We need the heat sink that also forms one side wall of a fan-cooled converter; 200,000 a year. Measure back from the case front, in from the outer side face, up from the circuit board.

- It must shed 44 W into the air stream and stay within 65 K of it; allow 30 W/m²K.
- Devices, backs on a 0.5 mm pad 9 in: a diode (10 W) and two transistors (6 W each) with M3 screws at 74, 92 and 110 back, 19.3 up; a bridge (22 W) at 143 back, 15.5 up. The pad covers 63 to 159 back and 2.3 to 27.7 up.
- Room: 1.3 to 259.2 back, 18 in; 29.3 up under the cover's edge, 33 up from 8 in.
- Two mains chokes, upright rings 26 across with their middles 31 in and 14 up, stand between 174 and 217 back. Keep 2.5 from their windings.
- Keep clear beyond 9 in: forward of 37 back, for lamps; behind 226, up to 14.4, for a fuse.
- M2.5 screws 3 in: from above at 30.5, 124, 212 back; from below there and at 70, 232; one in the rear end, 14.6 up.

Fin area decides this rail. An extrusion in aluminium 6063-T6 gives nine fins, 1.1 thick at 3.3 pitch, along the air's path, the lower five 2 mm shorter to clear the chokes. They are then milled back where other parts stand: wholly at the front, below the top two fins at the devices, and below the top six at the fuse. I estimate that 230 cm² stays in the air, so 44 / (30 x 0.023) = 64 K on average; to be tested.

The devices run hotter than that average. Of the 230 cm², 140 lie behind them, so some 24 W flows back there, where the rail averages 24 / (30 x 0.014) = 57 K. To drive that heat, the wall where the rear fins begin must be some 10 K hotter, the bridge's seat 24 x 0.02 / (200 x 0.00028) = 9 K more and the transistors' seats about 3 K more: 79 K. The rail as drawn thus misses the 65 K by about 14 K. Closer fins don't cure that. Thirteen, 0.8 thick at 2.3 pitch, would put 190 cm² behind the devices and still leave 25 / (30 x 0.019) + 10 + 9 + 3 = 66 K at them. Even that supposes 30 W/m²K in gaps of 1.5, where the air slows and more of it passes outside the fins. Fifteen at 2 pitch, with 210 cm² there, come to 25 / (30 x 0.021) + 10 + 9 + 3 = 62 K, but only on paper: in gaps of 1.2 the same pressure drives the air at some 0.3 of its speed in the present 2.2, and 30 W/m²K can't be counted on.

I thus find no rail for this room that can be trusted to meet the 65 K at 44 W in this air, and the lead engineer must choose. Either the air is driven along the fins fast enough for 40 W/m²K, at some 1.4 to 1.8 times the speed, which gives about 63 K at the devices. Or their heat comes down to 36 W, each device giving up the same share, which gives 79 x 36 / 44 = 65 K, with nothing to spare. The extrusion die should wait for that choice.

The solid wall behind the fins is 9 mm thick. It spreads the bridge's 22 W along the rail and holds 5.4 mm of M3 thread behind each device. The cover screws run into the same wall, 7.2 mm deep from above and 5.2 from below. The uppermost fin stands on an upstand inside the cover's raised part, where there is height to spare. The cutter leaves corners of 6.5 mm radius in the fins, clear of the pad.

CAD program (CadQuery, mm):

```python
"""Lamp rail. x runs back from the case front; the outer side face lies at y = 104.5, the board's top at z = 6.76."""

import cadquery as cq

LENGTH, WIDTH, HEIGHT = 260, 105, 40.8
SIDE = 0.5  # the case lies this far inside the bezel
SHEET = 0.76
STEP_Y, STEP_Z = 7.5, 4  # the covers' stepped edges run in the shelf's guides
SCREW_X, SCREW_Y = (30.5, 124, 212), (3.5, WIDTH - 3.5)
CASE_SCREWS = [(x, y) for x in SCREW_X for y in SCREW_Y]
BOARD_T = 2
BOARD_Z = STEP_Z + SHEET
DECK = BOARD_Z + BOARD_T
RAIL_SCREWS = [(x, y) for x in (70, 232) for y in SCREW_Y]  # hold the rails on the board for soldering
RAIL_X0, RAIL_X1, RAIL_TOP = 1.3, LENGTH - SHEET, HEIGHT - STEP_Z - SHEET
RAIL_MID = (DECK + RAIL_TOP) / 2
RAIL_FACE, RAIL_FOOT, FIN_TIP, SHORT_TIP, FIN_T, FIN_PITCH = 9.5, 2, 18, 16, 1.1, 3.3
UPSTAND = (8.7, 10)  # carries the top fin, inside the cover's step
LAMP_FINS = [FIN_TIP] * 2 + [SHORT_TIP] * 5
TOOLING_HOLE, TOOLING_D, TOOLING_DEPTH = (242, 8.9), 1.6, 3
TOP_DEPTH, BOTTOM_DEPTH, DEVICE_DEPTH = 8.1, 6.1, 5.4  # threads
PAD_T = 0.5
PAD_Z = (DECK + RAIL_FOOT + 0.3, RAIL_TOP - FIN_T - 0.5)
FIN_CUTS, CUT_R = [(-10, 37, 50), (59, 163, PAD_Z[1]), (223, 270, 21.2)], 6.5  # (x, x, up to z): room for the lamps, the devices and the fuse
PACKAGES = {"MOSFET": (15.9, 20.9, 5, 14.75), "Boost diode": (15.9, 20.9, 5, 14.75), "Bridge": (30, 20, 4.6, 11)}  # width, height, thickness, height of the hole
DEVICE_Y = RAIL_FACE + PAD_T
STAND_OFF = 4.5
PARTS = {"MOSFET": [(x, DEVICE_Y, 0) for x in (62, 80, 98, 116)] + [(x, WIDTH - DEVICE_Y, 180) for x in (92, 110)],
         "Boost diode": [(74, WIDTH - DEVICE_Y, 180)],
         "Bridge": [(143, WIDTH - DEVICE_Y, 180)]}
LAMP_SIDE_SEATS = sorted((x, DECK + STAND_OFF + hole, t) for kind, (_, _, t, hole) in PACKAGES.items()
                         for x, _, turn in PARTS[kind] if turn == 180)  # each device's screw: x, z, thickness under its washer


def rail_section(fins):
    """The rail's section as (distance in from y = WIDTH, z)."""
    points = [(SIDE, RAIL_TOP), (SIDE, DECK), (STEP_Y, DECK), (RAIL_FACE, DECK + RAIL_FOOT)]
    for k, tip in reversed(list(enumerate([FIN_TIP, FIN_TIP, *fins], -1))):
        top = RAIL_TOP - k * FIN_PITCH
        below, above = (UPSTAND[1] if k < level else RAIL_FACE for level in (0, 1))
        points += [(below, top - FIN_T), (tip, top - FIN_T), (tip, top), (above, top)]
    points[-1:] = [(UPSTAND[0], RAIL_TOP + FIN_PITCH), (UPSTAND[0], RAIL_TOP), (SIDE, RAIL_TOP)]
    beyond_step = cq.selectors.BoxSelector((STEP_Y + 0.1, 0, -1), (FIN_TIP + 1, HEIGHT, 1))
    return cq.Sketch().polygon(points).vertices(beyond_step).fillet(0.5)


def rail_holes(y, inward, devices):
    """(mouth, outward normal, thread, depth) of a rail's tapped holes."""
    face = y + inward * (RAIL_FACE - SCREW_Y[0])
    return ([((x, y, RAIL_TOP), (0, 0, 1), 2.5, TOP_DEPTH) for x in SCREW_X] + [((x, y, DECK), (0, 0, -1), 2.5, BOTTOM_DEPTH) for x, side in CASE_SCREWS + RAIL_SCREWS if side == y]
            + [((RAIL_X1, y, RAIL_MID), (1, 0, 0), 2.5, TOP_DEPTH)] + [((x, face, z), (0, inward, 0), 3, DEVICE_DEPTH) for x, z, _ in devices])


LAMP_RAIL_HOLES = rail_holes(SCREW_Y[1], -1, LAMP_SIDE_SEATS)
TAP_DRILL, RUN_OUT, MOUTH = {2.5: 2.05, 3: 2.5}, 0.8, 4


def tapped(body, holes):
    for mouth, outward, d, depth in holes:
        seat = cq.Workplane(cq.Plane(mouth, normal=outward))
        body = body.copyWorkplane(seat).cskHole(d, MOUTH, 90, depth)
        body = body.copyWorkplane(seat).hole(TAP_DRILL[d], depth + RUN_OUT)
    return body


rail = (
    cq.Workplane(cq.Plane((RAIL_X1, WIDTH, 0), (0, -1, 0), (-1, 0, 0)))
    .placeSketch(rail_section(LAMP_FINS))
    .extrude(RAIL_X1 - RAIL_X0)
)
for x0, x1, top in FIN_CUTS:
    rail = rail.cut(
        cq.Workplane()
        .box(x1 - x0, FIN_TIP, 2 * HEIGHT, centered=False)
        .edges("|Y")
        .fillet(CUT_R)
        .translate((x0, WIDTH - RAIL_FACE - FIN_TIP, top - 2 * HEIGHT))
    )
rail = tapped(rail, LAMP_RAIL_HOLES)
rail = rail.copyWorkplane(
    cq.Workplane(cq.Plane((TOOLING_HOLE[0], WIDTH - SIDE, TOOLING_HOLE[1]), normal=(0, 1, 0)))
).hole(TOOLING_D, TOOLING_DEPTH)

result = rail
```
